- Closes a chiller's polypropylene water tank for good and brings its filler up to the sloping console.
- Datum: bench level, middle of the case front; x right, y rear, z up, in mm.
- Tank rim: z 231, 2.5 wide, outline 180 x 98 centred at y 56, plus a 25 wide rib forward to y -16. The joint must be watertight.
- Filler mouth: centre x 36, y 15, z 330, axis leaning 30° forward.
- Cap: thread 52 x 4, off in about three turns. It presses a flat gasket, 40 bore and 51.5 outside, on the mouth.
- The neck passes 55 mm holes in frame and console, square to its axis, near y 29, z 305.
- A splash guard lies above at z 236.5, with foam under it. Its slot for the neck spans x 7 to 65, back to y 103.
- Water or 20% glycol, 10 to 60 °C, at room pressure.
- Volume: 1,500 a year.

The tank lies level but the filler must stand square to a 30° console, so lid and neck meet at an angle. Moulding them in one piece avoids a joint there. The material is polypropylene, because only like plastics weld well, and this lid is hot-plate welded to the rim.

The plate is 2.5 thick and follows the tank's outline, including the forward rib. Under its edge runs a weld rib, moulded 2 high and at its tip as wide as the rim. About 1 of it melts away in the weld: a rib only 1 high would be used up and let the plate down 1 too far. After welding the top lies at z 234.5, which leaves 2 for the foam below the guard. The tank's rim melts by about as much, so the tank's designer is asked to mould it 1 higher, to z 232.

The neck is about 110 long. The mould opens along it, so neck and bore widen downward by about 1°, and the plate's edges lean to release in the same direction. At the guard the neck is 55.4 across and still passes the 58 slot.

The thread is 12 long, three turns at 4 pitch. A 45 bore is wide enough to pour into and leaves a 3.5 wide face for the gasket.

The model, in CadQuery:

```python
"""Tank lid, drawn as moulded: the tip of its rib melts when it is hot-plate welded to the tank's rim.

The origin lies at x 0, y 0, z 288 from the brief's datum. The axes are tilted 30° about x,
so that z runs up along the neck and y up the console's slope.
"""

import cadquery as cq

SHOULDER = 288
SLOPE = 30
WALL = 2.5
FILLER = (36, 34)
NECK_D = 52
NECK_BORE = 45
NECK_THREAD = 12
CAP_H = 25
CAP_LOW = 8
GASKET = 2
SQUEEZE = 0.3
NECK_TOP = CAP_LOW + CAP_H - WALL - GASKET + SQUEEZE
TANK_Y, TANK_W, TANK_D, TANK_Z, TANK_H = 56, 180, 98, 126, 105
SIGHT_W = 25
SIGHT_NOSE = -16
WELD_RIB = 1  # height left after welding
MELT = 1  # height that melts away
ON_SLOPE = cq.Location((0, 0, SHOULDER), (1, 0, 0), SLOPE)
TANK_RIM = cq.Plane(ON_SLOPE.inverse * cq.Location((0, 0, TANK_Z + TANK_H)))  # seen from the slope, to which the filler neck stands square


def tank_plan(height, inset):
    """The tank's outline with the sight rib that stands behind a level window in the case front."""
    side = TANK_W / 2 - inset
    front = TANK_Y - TANK_D / 2 + inset
    back = TANK_Y + TANK_D / 2 - inset
    corner = 9 - inset
    sight = SIGHT_W / 2 - inset
    sight_end = SIGHT_NOSE + SIGHT_W / 2
    foot = 1.5 + inset
    return (
        cq.Workplane(TANK_RIM)
        .workplane(offset=height)
        .moveTo(sight + foot, front)
        .lineTo(side - corner, front)
        .tangentArcPoint((side, front + corner), relative=False)
        .lineTo(side, back - corner)
        .tangentArcPoint((side - corner, back), relative=False)
        .lineTo(corner - side, back)
        .tangentArcPoint((-side, back - corner), relative=False)
        .lineTo(-side, front + corner)
        .tangentArcPoint((corner - side, front), relative=False)
        .lineTo(-sight - foot, front)
        .tangentArcPoint((-sight, front - foot), relative=False)
        .lineTo(-sight, sight_end)
        .threePointArc((0, SIGHT_NOSE + inset), (sight, sight_end))
        .lineTo(sight, front - foot)
        .tangentArcPoint((sight + foot, front), relative=False)
        .close()
        .val()
    )


def tank_loft(*sections):
    """Joins outlines of the tank, each given by its height over the rim and its inset."""
    plans = [tank_plan(height, inset) for height, inset in sections]
    return cq.Workplane(obj=cq.Solid.makeLoft(plans, True))


def neck_cone(d, top):
    """Widens by its draft from the top of the filler neck down past the lid."""
    cone = cq.Solid.makeCone(d / 2 + 2.5, d / 2, 140, cq.Vector(*FILLER, top - 140), cq.Vector(0, 0, 1))
    return cq.Workplane(obj=cone)


above_rim = cq.Workplane(TANK_RIM).workplane(offset=WELD_RIB + 1).rect(400, 400).extrude(300)
thread = cq.Workplane("XY", origin=(*FILLER, NECK_TOP)).circle(NECK_D / 2).extrude(-NECK_THREAD)

# the flanks lean, since the mould opens along the neck
lid = (
    neck_cone(NECK_D, NECK_TOP - NECK_THREAD)
    .intersect(above_rim)
    .union(thread)
    .union(tank_loft((-MELT, 0.5), (WELD_RIB, -0.7), (WELD_RIB + WALL, 0.9)))
    .cut(tank_loft((-MELT, WALL + 0.5), (WELD_RIB, WALL + 1.7)))
    .cut(neck_cone(NECK_BORE, NECK_TOP))
)

result = lid
```
